A robot's wrist swings on the tip of its forearm. The part wanted is the pivot between them, which stays still while the wrist turns round it.

- It passes, in order, through a 15 mm wide tapered roller bearing, an 11 mm spacer, the 64 mm tip, another spacer and another bearing. All have 25 mm bores, 116 mm in total.
- It must slide in from one side at assembly and clamp the whole row endways. At the far side there is a washer, 28 mm across and 3 mm thick, with an M6 screw.
- Closed caps leave 40 mm of diameter and 10.5 mm of length beyond each bearing.
- Worst load, estimated: 15.5 kN across one bearing, 6.5 kN the other way at the other.
- 200 a year.

The heavier bearing's middle lies 11 + 7.5 = 18.5 mm from the tip's face. There 15.5 kN bends the shaft with 287 N m. A solid 25 mm section has a modulus of 1,534 mm³, so the stress is about 190 MPa. Quenched and tempered 42CrMo4 bears that with ample margin.

It is turned from bar and ground. The ground diameter is 24.99 mm, so it slides through bearings and tip by hand and still sits close.

One end has a head, 30 mm across and 3 mm thick, that presses on the bearing's inner ring. The other has an M6 thread 16 mm deep. The shank is 115 mm long, 1 mm shorter than the row, so the washer pulls on the bearing and not on the shaft's end. Head, washer and screw all stay inside the caps.

The part in CadQuery (millimetres):

```python
"""Wrist shaft."""

import math
import cadquery as cq

LEAD_IN = 0.5
BALL_FIT = 0.01
PITCH = {3: 0.5, 4: 0.7, 5: 0.8, 6: 1, 8: 1.25, 10: 1.5, 12: 1.75, 16: 2}
TAP_DRILL = {3: 2.5, 4: 3.3, 5: 4.2, 6: 5, 8: 6.8, 10: 8.5, 12: 10.2}
DRILL_POINT = 140

TIP_HALF = 32
PIVOT_D = 25
PIVOT_BEARING = (PIVOT_D, 47, 15, 11.5)
PIVOT_HALF = TIP_HALF + 11 + PIVOT_BEARING[2]
START = 1 - PIVOT_HALF
HEAD_D, HEAD_LENGTH = 30, 3
TAP_D, TAP_DEPTH = 6, 16

# A blind tapped hole is drilled deeper than it is finished.
drilled_depth = TAP_DEPTH + round(3 * PITCH[TAP_D]) + 1
core = TAP_DRILL[TAP_D] / 2
point = core / math.tan(math.radians(DRILL_POINT / 2))

shaft = (
    cq.Workplane("XY", origin=(0, 0, START))
    .circle((PIVOT_D - BALL_FIT) / 2)
    .extrude(2 * PIVOT_HALF - 1)
    .faces("<Z")
    .edges()
    .chamfer(LEAD_IN)
)

head = (
    cq.Workplane("XY", origin=(0, 0, START + 2 * PIVOT_HALF - 1))
    .circle(HEAD_D / 2)
    .extrude(HEAD_LENGTH)
    .edges("%CIRCLE")
    .chamfer(LEAD_IN)
)

tapped_hole = (
    cq.Workplane("XZ", origin=(0, 0, START))
    .polyline([
        (0, 0),
        (TAP_D / 2, 0),
        (TAP_D / 2, TAP_DEPTH),
        (core, TAP_DEPTH),
        (core, drilled_depth),
        (0, drilled_depth + point),
    ])
    .close()
    .revolve(360, (0, 0, 0), (0, 1, 0))
)

result = shaft.union(head).cut(tapped_hole)
```
